Behind a toy robot's dark visor, two 3 mm lamps must make both eye slits glow evenly. The datum is the visor's screw axis on the flat seat behind the visor. The slits are slanted, mirror images of each other, with rounded corners, from 3.4 to 8.6 mm beside the axis and from 5.0 to 8.3 mm above it; their outline is 0.1 mm larger all round than the eye shape to be filled. The visor's curved outer face lies about 4.5 to 6.5 mm ahead of the seat there.

The lamps stand 5.9 mm to each side and 6.5 above, their tips 0.1 mm behind the seat. The visor's screw boss is 3.8 mm thick for the first 1.2 mm from the seat, then steps out to 4.8. Inside, the visor leaves about 21 mm of width at the slits. Nothing should rattle, fall out or be pushed in by a finger. 100,000 a year.

One moulding serves both eyes: a flat plate with two raised bars that fill the slits. One piece is easier to place than two small ones, and it cannot swap sides. Opal polycarbonate scatters the lamps' light, so the slits glow along their length, and it withstands poking.

The plate is 1.2 mm thick, which matches the step on the visor's boss. The step holds it against the seat, so it needs no glue or screw. A 3.9 mm notch, open at the bottom, hangs the plate on the thin part of the boss. The boss is round, so it is the bars in their slits that keep the plate upright. At 19.2 mm wide it clears the visor's walls.

The bars have 0.1 mm of gap in the slits and 0.5° of draft. Their fronts follow the head's curve and end 0.3 mm behind the visor's face, where they are less easily scratched. The back is flat, so the mould parts there and the lamps sit close.

The model, in build123d:

```python
"""Eye lens, drawn in its place in the robot: x to the robot's left, y to its back, z up from the floor.
The brief's datum, the screw axis on the seat, lies at (0, -11.3, 188.4)."""

import math
from bisect import bisect
from functools import cache
from itertools import accumulate
from build123d import *

DRAFT = 1
RIB_DRAFT = 0.5
BOSS = 4.4
HELMET_ROWS = [(175, 7, -3, 3), (175.6, 10, -10, 8), (178, 13, -15, 12.5), (183, 15.4, -17.5, 16), (190, 16, -17.5, 17.5), (197, 15.6, -17.3, 17),
               (202, 13.6, -15.5, 14.5), (206, 9.8, -11, 10.5), (208, 5.5, -6, 6), (208.6, 2, -2, 2)]
EYE_SLIT = [(2.4, 193.4), (6.2, 193.7), (9.2, 196.3), (6.4, 196.6)]
VISOR_Y = -11.3
VISOR_SCREW = [(0, 188.4)]
LENS = 1.2
LENS_PLATE = [(4.5, 187.4), (9.6, 193), (9.6, 197.2)]
ADD, CUT, KEEP, TOOL = Mode.ADD, Mode.SUBTRACT, Mode.INTERSECT, Mode.PRIVATE
Y = Plane.XZ


def at(plane, place):
    """The sketch plane at that coordinate of its axis."""
    return plane.offset(-place if plane is Y else place)


def both(points):
    """A symmetric outline from its half."""
    return [*points, *((-u, *rest) for u, *rest in reversed(points) if u)]


def shape(points, r=0, grow=0):
    """A polygon through (u, v) or (u, v, corner radius), with its sides moved out by grow."""
    flat = [Vector(p[0], p[1]) for p in points]
    turn = math.copysign(1, sum(a.cross(b).Z for a, b in zip(flat, flat[1:] + flat[:1])))
    corners = []
    for k, point in enumerate(points):
        a, b = (flat[k] - flat[k - 1]).normalized(), (flat[(k + 1) % len(flat)] - flat[k]).normalized()
        radius = point[2] if len(point) > 2 else r
        radius = radius and max(radius + grow * math.copysign(1, turn * a.cross(b).Z), 0.4)
        corners.append((flat[k] + (a + b).cross(Vector(0, 0, turn)) * grow / (1 + a.dot(b)), radius))
    with BuildSketch(mode=TOOL) as sketch:
        Polygon(*[(c.X, c.Y) for c, _ in corners][:: int(turn)], align=None)
        for corner, radius in corners:
            if radius:
                fillet(sketch.vertices().sort_by_distance(corner)[0], radius)
    return sketch.sketch


def slot(a, b, width):
    a, b = Vector(a), Vector(b)
    with BuildSketch(mode=TOOL) as sketch:
        with Locations((a + b) / 2):
            SlotCenterToCenter((b - a).length, width, rotation=math.degrees(math.atan2((b - a).Y, (b - a).X)))
    return sketch.sketch


def pad(sketch, plane, start, end, mode=ADD, taper=DRAFT, edge=0):
    """Extrudes the sketch along the plane's axis; it narrows from start to end by the draft, and its far edge may be rounded."""
    frame = Plane(at(plane, start).origin, plane.x_dir, Vector(*map(abs, plane.z_dir)) * math.copysign(1, end - start))
    solids = []
    for face in (frame.location.inverse() * (at(plane, start) * sketch)).faces():
        with BuildPart(mode=TOOL) as feature:
            extrude(face, abs(end - start), dir=(0, 0, 1))
            if taper:
                draft(feature.faces().filter_by(Plane.XY, reverse=True), Plane.XY, taper)
            if edge:
                fillet(feature.edges().group_by(Axis.Z)[-1], edge)
        solids.append(frame.location * feature.part)
    return place(solids, mode)


def place(solids, mode):
    """Applies a feature to the piece that is being built, or hands it back as a tool."""
    solids = [s for part in (solids if isinstance(solids, list) else [solids]) for s in part.solids()]
    if mode is not TOOL:
        add(solids, mode=mode)
    return Part(solids)


UPRIGHT = Plane(origin=(0, 0, 0), x_dir=(0, 0, 1), z_dir=(0, 1, 0))  # rows: z, x from, x to, front, back


def station(s, u0, u1, v0, v1, n0, n1, mid, slope, side):
    """The outline at station s: u0 to u1 wide at mid, v0 to v1 deep, n0 and n1 full (2 an ellipse, 6 nearly square). It leans in from mid by slope."""
    u, half, edges = (u0 + u1) / 2, (u1 - u0) / 2, []
    for deep, power in ((v1 - mid, n1), (v0 - mid, n0)):
        lean = min(slope * abs(deep), 0.6 * half)
        turns = [k * math.pi / 200 for k in range(201)]
        rise = [math.sin(t) ** (2 / power) if 0 < k < 200 else 0 for k, t in enumerate(turns)]
        fine = [(u + (half - lean * r) * math.copysign(abs(math.cos(t)) ** (2 / power), math.cos(t)), mid + deep * r) for t, r in zip(turns, rise)]
        run = [0, *accumulate(map(math.dist, fine, fine[1:]))]
        points = [Vector(s, *between(fine, run, run[-1] * k / 16)) for k in range(17)]
        ways = [Vector(0, -lean, way * deep).normalized() * (run[-1] / 16) for way in (1, -1)]
        edges.append(Edge.make_spline(points, ways, parameters=list(range(17)), scale=False))
    return Wire([edges[side < 0], Edge.make_line((s, u0, mid), (s, u1, mid))] if side else edges)


def between(rows, run, s):
    k = min(bisect(run, s), len(run) - 1)
    t = (s - run[k - 1]) / (run[k] - run[k - 1])
    return [a + (b - a) * t for a, b in zip(rows[k - 1], rows[k])]


def stride(a, b):
    return math.hypot(b[0] - a[0], max(abs(q - p) for p, q in zip(a[1:5], b[1:5])))


def flowing(rows):
    """Close rows on curves that pass through the given ones and never overshoot them."""
    steps = list(map(stride, rows, rows[1:]))
    rates = [[(q - p) / h for p, q in zip(a, b)] for a, b, h in zip(rows, rows[1:], steps)]
    slopes = [rates[0], *([2 * p * q / (p + q) if p * q > 0 else 0 for p, q in zip(a, b)] for a, b in zip(rates, rates[1:])), rates[-1]]
    out = []
    for k, h in enumerate(steps):
        for t in (i / math.ceil(5 * h) for i in range(math.ceil(5 * h))):
            out.append([(1 + 2 * t) * (1 - t) ** 2 * a + t * (1 - t) ** 2 * h * p + t * t * (3 - 2 * t) * b + t * t * (t - 1) * h * q
                        for a, b, p, q in zip(rows[k], rows[k + 1], slopes[k], slopes[k + 1])])
    return [*out, list(rows[-1])]


def sunk(rows, wall):
    """The rows of the surface that lies wall inside the given one (outside, if negative)."""
    way, out = math.copysign(1, wall), []
    for row in rows:
        near = [(r, math.sqrt(wall**2 - (r[0] - row[0]) ** 2)) for r in rows if abs(r[0] - row[0]) < abs(wall)]
        sizes = [sign * way * max(sign * way * r[i] + reach for r, reach in near) for i, sign in ((1, 1), (2, -1), (3, 1), (4, -1))]
        if rows[0][0] + wall <= row[0] <= rows[-1][0] - wall and min(sizes[1] - sizes[0], 2 * (row[7] - sizes[2]), 2 * (sizes[3] - row[7])) > 1.6:
            out.append([row[0], *sizes, *row[5:]])
    return out


@cache
def body(rows, wall=0, side=0, plane=UPRIGHT, taper=1.5, step=2):
    """A smooth solid through rows (station, from, to, front, back, fullness in front, fullness behind, widest line), or the room that lies wall inside it.
    side: -1 or 1 gives only what lies before or behind the widest line; a room reaches past it, so that a half shell is the one less the other."""
    fine = sunk(flowing(rows), wall) if wall else flowing(rows)
    run = [0, *accumulate(map(stride, fine, fine[1:]))]
    count = max(round(run[-1] / step), 14)
    even = [between(fine, run, run[-1] * k / count) for k in range(count + 1)]
    wires = []
    for k, row in enumerate(even):
        a, b = even[max(k - 1, 0)], even[min(k + 1, count)]
        steep = min(math.hypot(1, max(abs(b[1] - a[1]), abs(b[2] - a[2])) / (b[0] - a[0])), 4)
        wires.append(plane * station(*row[:7], row[7] - 0.3 * side * (wall > 0), math.tan(math.radians(taper)) * steep, side))
    return Solid.make_loft(wires)


def centred(rows, x=0, mid=0, n=(3, 3)):
    """Full rows from (z, half width, front, back)."""
    return tuple((z, x - half, x + half, front, back, *n, mid) for z, half, front, back in rows)


HELMET = centred(HELMET_ROWS, n=(2.6, 2.3))


def eye_slits(grow=0):
    return Sketch([shape([(s * x, z) for x, z in EYE_SLIT], 0.5, grow) for s in (1, -1)])


(_, screw_z), = VISOR_SCREW
with BuildPart() as lens:
    pad(eye_slits(), Y, VISOR_Y, -20, taper=RIB_DRAFT)
    add(body(HELMET), mode=KEEP)
    pad(shape(both(LENS_PLATE), 1), Y, VISOR_Y, VISOR_Y - LENS, taper=0)
    pad(slot((0, screw_z), (0, screw_z - 3), BOSS - 0.5), Y, VISOR_Y, VISOR_Y - LENS, CUT, 0)

result = lens.part
```
